The hull of our tracked snow vehicle is open at the top front, above the batteries. One panel should close it and carry the roof light. In mm: x from the centreline, y forward, z from the ground.

The panel fits between fender cheeks whose inner faces are 265.4 apart. M4 screws come through them from outside at (y 170.5, z 152.5) and (208, 149). Below, the chin panel's top edge lies at (223, 134), and rain must not run in there.

The light is a bar 264 long and 8 deep, taped down on a level face at z 211, with its front at y 137. Just behind it, two posts of 12.7 diameter at (±116, 117) rise past z 211 and need steadying sideways.

The batteries reach up to z 205.3 and forward to y 163, and slide in from behind. It sees wet snow, -20 to 40 °C, and 250 are needed a year.

One sheet with four bends can do all of it: a sloping face, a ledge at its top, a lip at its foot and a gusset at each side. It is 1.52 mm 5052 aluminium, cut by laser and powder coated, so there is no tooling to pay for at 250 a year.

The face falls from (165, 211) to (238, 135.5), which keeps it ahead of the batteries' top corner. The ledge runs back from y 165 to 129, exactly the back of the light bar. Its underside at z 209.5 leaves 4 mm for the batteries to slide beneath. The ledge is 264.4 wide from y 165 to 129, which leaves 0.5 mm at each cheek. If it were only as wide as the tongues reach, 258, a slot of 3.7 mm would stay open at each end and let rain and snow into the hull. At each top corner, the bends of ledge and gusset need a relief, an opening of 3 by 4 mm beside the cheek; it is filled with neutral-cure silicone once the panel is screwed on.

To steady the posts, two tongues 26 wide reach back from the ledge to y 105. Each has a 13.5 mm hole, 0.4 mm clear all round, through which the post comes as the panel is lowered.

The lip turns back 19 mm, over the chin's top edge, so water runs off outside. At each bottom corner, the bends of lip and gusset leave an opening 3 mm wide and 7.5 high, through which water running down beside the cheek could get onto the lip and back behind the chin's edge; it is filled with the same silicone. The gussets hold clinch nuts, as no spanner reaches behind them once the panel is on.

CAD program (build123d, mm):

```python
"""Nose panel."""

import math
from build123d import *

SKIN = 1.52
PLATE = 2.28
M4_CLINCH = 5.4
SCREW_EDGE = 9.5
WALL_X = 136.5
WALL_IN = WALL_X - PLATE
FLANGE_IN = WALL_IN - SKIN
LEDGE_Z = 211
BROW_Y, NOSE_Y, NOSE_Z, NOSE_LIP = 165, 238, 135.5, 19  # the lip laps over the chin's top edge
DOUBLER_PITCH = 31
LID_X = FLANGE_IN - 0.5  # half the width of the ledge and the lip, 0.5 clear of each cheek
POST_X = 116
POST_BACK = 12
POST_GUIDE = 13.5
TONGUE_W, TONGUE_L = 26, (17, 24)  # tongues that steady the posts; this panel's have the second length, from the back of the light bar
UNDER_Z, RAKE = 177.5, 5.2  # height of the underside at y = 0, and its fall toward the front
NOSE_SCREW_Y = 208
BAR_FACE_Y = (-353, 137)
BAR_DEPTH = 8
PIVOT_Y = (-122, 155)


def tan(degrees):
    return math.tan(math.radians(degrees))


def under(y, lift=0):
    """Height of the fenders' underside, or of a plane lift above it."""
    return UNDER_Z - y * tan(RAKE) + lift * math.hypot(1, tan(RAKE))


def snout(z):
    return NOSE_Y + (BROW_Y - NOSE_Y) * (z - NOSE_Z) / (LEDGE_Z - NOSE_Z)


def eaves(*ys):
    """Places of the screws along the top of the wall."""
    return [(y, under(y) - SCREW_EDGE) for y in ys]


def at_x(x, outline):
    return [(x, y, z) for y, z in outline]


def at_z(z, outline):
    return [(x, y, z) for x, y in outline]


def both_sides(half):
    """A symmetric outline from its right half."""
    return [*half, *[(-x, *rest) for x, *rest in reversed(half)]]


DOUBLER_SCREWS = [eaves(y - DOUBLER_PITCH / 2, y + DOUBLER_PITCH / 2) for y in PIVOT_Y]
NOSE_SCREWS = [DOUBLER_SCREWS[1][1], *eaves(NOSE_SCREW_Y)]
LID_POSTS = [(side * POST_X, y - way * (BAR_DEPTH + POST_BACK)) for y, way in zip(BAR_FACE_Y, (-1, 1)) for side in (-1, 1)]


def fold(thickness, metal, *outlines):
    """Folded sheet, from the sharp-cornered outlines of one of its skins. The metal lies on that side of the first outline;
    each later one begins with the stretch of an earlier edge from which it is bent."""
    faces = [[Vector(p) for p in outline] for outline in outlines]
    winding = [sum((a.cross(b) for a, b in zip(f, f[1:] + f[:1])), Vector()).normalized() for f in faces]
    inward = [winding[0] * math.copysign(1, winding[0].dot(Vector(metal)))]
    setbacks, bends = [{} for _ in faces], []

    def edge(i, k):
        a, b = faces[i][k], faces[i][(k + 1) % len(faces[i])]
        return a, b, winding[i].cross(b - a).normalized()

    def holds(i, k, point):
        a, b, _ = edge(i, k)
        return (point - a).length + (b - point).length - (b - a).length < 1e-7

    for j, face in enumerate(faces[1:], 1):
        i, k = next((i, k) for i in range(j) for k in range(len(faces[i])) if holds(i, k, face[0]) and holds(i, k, face[1]))
        out, onward = -edge(i, k)[2], edge(j, 0)[2]
        angle = math.atan2(onward.dot(inward[i]), onward.dot(out))
        radius = thickness * (2 if angle > 0 else 1)
        setbacks[i][k] = setbacks[j][0] = radius * math.tan(abs(angle) / 2)
        inward.append(inward[i] * math.cos(angle) - out * math.sin(angle))
        bends.append((i, k, j, out, math.copysign(radius, angle), abs(angle)))

    def corner(i, k):
        before = (k - 1) % len(faces[i])
        (s, u), (t, v) = ((setbacks[i].get(e, 0), edge(i, e)[2]) for e in (before, k))
        cosine = u.dot(v) if s and t else 0
        return faces[i][k] + (u * (s - t * cosine) + v * (t - s * cosine)) / (1 - cosine ** 2)

    flats = [[corner(i, k) for k in range(len(face))] for i, face in enumerate(faces)]
    for flat, way in zip(flats, inward):
        extrude(Face(Wire.make_polygon(flat)), thickness, dir=way)
    for i, k, j, out, radius, angle in bends:
        start, along = flats[i][k], out.cross(inward[i] * radius).normalized()
        stations = sorted((p - start).dot(along) for p in (start, flats[i][(k + 1) % len(flats[i])], *flats[j][:2]))
        a, b = (start + along * s for s in stations[1:3])
        section = Face(Wire.make_polygon([a, b, b + inward[i] * thickness, a + inward[i] * thickness]))
        revolve(section, Axis(a + inward[i] * radius, along), math.degrees(angle))


def holes(plane, spots, diameter, depth=None):
    """Holes square to the plane: through all, or depth deep behind it."""
    with BuildSketch(plane) as circles:
        with Locations(*spots):
            Circle(diameter / 2)
    extrude(circles.sketch, -(depth or 500), dir=plane.z_dir, both=not depth, mode=Mode.SUBTRACT)


def lamp_ledge(edge_y, face_y, way):
    """The flange under a light bar, with a tongue for each of the lid's posts; the lamp shines toward way."""
    back, tip = (face_y - way * (BAR_DEPTH + behind) for behind in (0, TONGUE_L[way > 0]))
    outer, inner = POST_X + TONGUE_W / 2, POST_X - TONGUE_W / 2
    half = both_sides([(LID_X, edge_y), (LID_X, back), (outer, back), (outer, tip), (inner, tip), (inner, back)])
    return at_z(LEDGE_Z, half[-1:] + half[:-1])


face = both_sides([(FLANGE_IN, BROW_Y, LEDGE_Z), (FLANGE_IN, NOSE_Y, NOSE_Z)])
lip = [(-LID_X, NOSE_Y), (LID_X, NOSE_Y), (LID_X, NOSE_Y - NOSE_LIP), (-LID_X, NOSE_Y - NOSE_LIP)]
gusset = [(snout(208), 208), (snout(143), 143), (215, 140), (161, 140), (161, 195)]
with BuildPart() as panel:
    fold(SKIN, (0, 0, -1), face, lamp_ledge(BROW_Y, BAR_FACE_Y[1], 1), at_z(NOSE_Z, lip), at_x(FLANGE_IN, gusset), at_x(-FLANGE_IN, gusset))
    holes(Plane.YZ, NOSE_SCREWS, M4_CLINCH)
    holes(Plane.XY, LID_POSTS[2:], POST_GUIDE)

result = panel.part
```
